- Hinge fork at the top of an exoskeleton's leg strut. It lets the leg swing sideways and passes on the hip's torque.
- Datum: middle of the hinge pin; X down the leg, Y back along the pin, Z outward.
- Arm eye between the ears: 16 wide, radius 5.3. At full outward swing its heel lands on a flat at X 5.65.
- Pin: 5 mm, in two flanged bushes, 6 outside, 4 long, flange 10 × 0.5. The pin's head and end washer stand 24.7 apart.
- Strut end: 6.5 thick, 23 wide, its inner face at Z -2.9, starting at X 13.7. M4 countersunk screws at X 20 and 38 enter from the body side.
- Load: 39 N fore and aft at X 252, Z -116, reversing.
- Rain, sweat. 3,000 a year.

The pad's force gives 39 × 277 = 10.8 N m at the pin, which the ears take as a couple of 540 N each. The part must also be slim beside the thigh, so it is milled from 7075-T6 and anodised.

The fork is 24.5 wide with a gap of 17.1. Two flanges of 0.5 leave 16.1 for the 16 mm eye, so the leg hardly rattles. The ears are 3.7 thick and hold the bushes in 6 mm bores. The gap's floor lies at X 5.65, which clears the turning eye by 0.35 and stops its heel.

Below the fork a tab 3.4 thick carries the strut and ends at X 44.5, past the second screw. Just before the strut begins, the tab alone takes the twist of 39 × 116 = 4.5 N m, about 50 MPa of shear. A root radius of 4.2 eases that corner, and it ends where the strut starts. The screw heads sink flush on the body side.

CAD program (CadQuery, mm):

```python
"""Strut socket."""

import cadquery as cq

BUSH = (5.06, 6, 4, 10, 0.5)  # bore, outside, length, flange
SOCKET_R, SOCKET_W, SOCKET_LENGTH, SOCKET_HEAD, FORK_GAP, BRIDGE = 6.3, 24.5, 44.5, 9.5, 17.1, 5.65
SOCKET_ROOT = 4.2
TAB_Z = -2.9
TAB_SCREWS = (20, 38)
TAB_HOLE = 4.3


def countersink(size):
    """The diameter of the seat of an ISO 10642 head."""
    return 2.24 * size


SIDEWAYS = "XZ"  # sections along the hinge pin: (down, out)


def socket_side():
    r = SOCKET_R
    return cq.Workplane(SIDEWAYS).polyline(
        [(-r, -r), (SOCKET_LENGTH, -r), (SOCKET_LENGTH, TAB_Z), (SOCKET_HEAD, TAB_Z), (SOCKET_HEAD, r), (-r, r)]
    ).close()


def make_strut_socket():
    socket = (
        socket_side()
        .extrude(SOCKET_W / 2, both=True)
        .edges(cq.selectors.NearestToPointSelector((SOCKET_HEAD, 0, TAB_Z)))
        .fillet(SOCKET_ROOT)
        .edges(cq.selectors.NearestToPointSelector((SOCKET_HEAD, 0, SOCKET_R)))
        .fillet(1)
        .edges(cq.selectors.NearestToPointSelector((SOCKET_LENGTH, 0, -SOCKET_R)))
        .fillet(1)
        .edges("|Y and <X")
        .fillet(SOCKET_R - 0.1)
    )
    fork = cq.Workplane("XY").box(20, FORK_GAP, 20).translate((BRIDGE - 10, 0, 0))
    bore = cq.Workplane(SIDEWAYS).circle(BUSH[1] / 2).extrude(SOCKET_W, both=True)
    underside = cq.Workplane(cq.Plane(origin=(0, 0, -SOCKET_R), xDir=(1, 0, 0), normal=(0, 0, -1)))
    return (
        socket.cut(fork)
        .cut(bore)
        .copyWorkplane(underside)
        .pushPoints([(x, 0) for x in TAB_SCREWS])
        .cskHole(TAB_HOLE, countersink(4), 90)
    )


result = make_strut_socket()
```
